- Body of a ring magnet that pulls on a pump's shaft through a steel disc. Two face each other, one above the disc and one below; both are the same piece.
- Datum: the pole face, 0.4 mm from the disc, which is 78 mm across.
- Lift: 110 N of rotor, and at least twice that at full current.
- Coil: 50.4 mm inside, 70 mm outside, 13.5 mm high, 175 turns, 2.7 A at most.
- Gap ring between the two: 80 mm bore, 96 mm outside, its end 2 mm behind the pole face.
- Behind the upper one: a recess 96.1 mm wide and 2 mm deep, and a bearing of 47 mm outside that it must hold up.
- Through the middle: a 30 mm hub and a 32 mm nut, turning.
- Four M4 screws on an 88 mm circle pass through all.
- Leads run along the outside at 225°. A housing of 106 mm bore slides over them later.
- Vacuum. 600 a year.

Pull comes from the field across two 0.4 mm gaps: µ0 × 175 × 2.7 / 0.0008 = 0.74 T. That is 0.22 N/mm², and about 1,300 mm² of pole facing the disc gives nearly 300 N before losses. Stainless 430 carries this field and needs no plating in vacuum.

A groove of 50 to 71 mm, 14 mm deep, takes the coil with little play. The back behind it is 4 mm thick. At the inner pole that makes π × 50 × 4 = 628 mm², close to the pole's own 643 mm², so the back does not choke the flux.

The body is turned, then ground on its faces and on a 79.9 mm step, 2 mm high. The step centres it in the gap ring and sets the air gap. The 41 mm bore clears the nut and still covers 3 mm of the bearing's rim.

A 4 mm hole leads the coil's wires into a flute 8 mm wide, where they lie sunk as the housing passes.

The part in OpenSCAD (millimetres):

```openscad
// Axial pot. The pole faces lie on z = 0.

$fn = 192;
eps = 0.01;

SCREW_CLEAR = 4.5;  // M4
SCREW_CIRCLE = 88;
SCREW_COUNT = 4;
SLIP = 0.05;
CORE_D = 96;
MOTOR_WAY = 225;
FLUTE_W = 8;
FLUTE_R = 46;
PILOT_H = 2;
// carries the rotor at 1.9 A, twice that at 2.7 A
POT_H = 18;
POT_BORE = 41;
POT_GROOVE = [50, 71, 14];  // bore, diameter, depth
LEAD_HOLE = 4;
GAP_RING_BORE = 80;
EDGE = 0.3;  // chamfer

LEAD_H = POT_GROOVE[2] - LEAD_HOLE;
PILOT_R = GAP_RING_BORE / 2 - SLIP;

module clear_holes() {
    for (k = [0 : SCREW_COUNT - 1])
        rotate([0, 0, k * 360 / SCREW_COUNT])
            translate([SCREW_CIRCLE / 2, 0, -eps])
                cylinder(d = SCREW_CLEAR, h = POT_H + 2 * eps);
}

// A way for leads along the axis, open outward from its round end at r.
module notch(r, angle, width, z0, z1) {
    rotate([0, 0, angle])
        translate([0, 0, z0])
            linear_extrude(z1 - z0)
                hull() {
                    translate([r, 0]) circle(d = width);
                    translate([r + CORE_D / 4, 0]) circle(d = width);
                }
}

// Half the turned section, as (r, z).
module pot_outline() {
    bore = POT_BORE / 2;
    rim = CORE_D / 2;
    polygon([
        [bore, EDGE], [bore + EDGE, 0],
        [PILOT_R - EDGE, 0], [PILOT_R, EDGE],
        [PILOT_R, PILOT_H],
        [rim - EDGE, PILOT_H], [rim, PILOT_H + EDGE],
        [rim, POT_H - EDGE], [rim - EDGE, POT_H],
        [bore + EDGE, POT_H], [bore, POT_H - EDGE]
    ]);
}

module groove() {
    rotate_extrude()
        translate([POT_GROOVE[0] / 2, -eps])
            square([(POT_GROOVE[1] - POT_GROOVE[0]) / 2, POT_GROOVE[2] + eps]);
}

module lead_hole() {
    rotate([0, 0, MOTOR_WAY])
        translate([POT_GROOVE[1] / 2 - 1, 0, LEAD_H])
            rotate([0, 90, 0])
                cylinder(d = LEAD_HOLE, h = CORE_D / 2);
}

module pot() {
    difference() {
        rotate_extrude() pot_outline();
        groove();
        clear_holes();
        notch(FLUTE_R, MOTOR_WAY, FLUTE_W, -eps, POT_H + eps);
        lead_hole();
    }
}

pot();
```
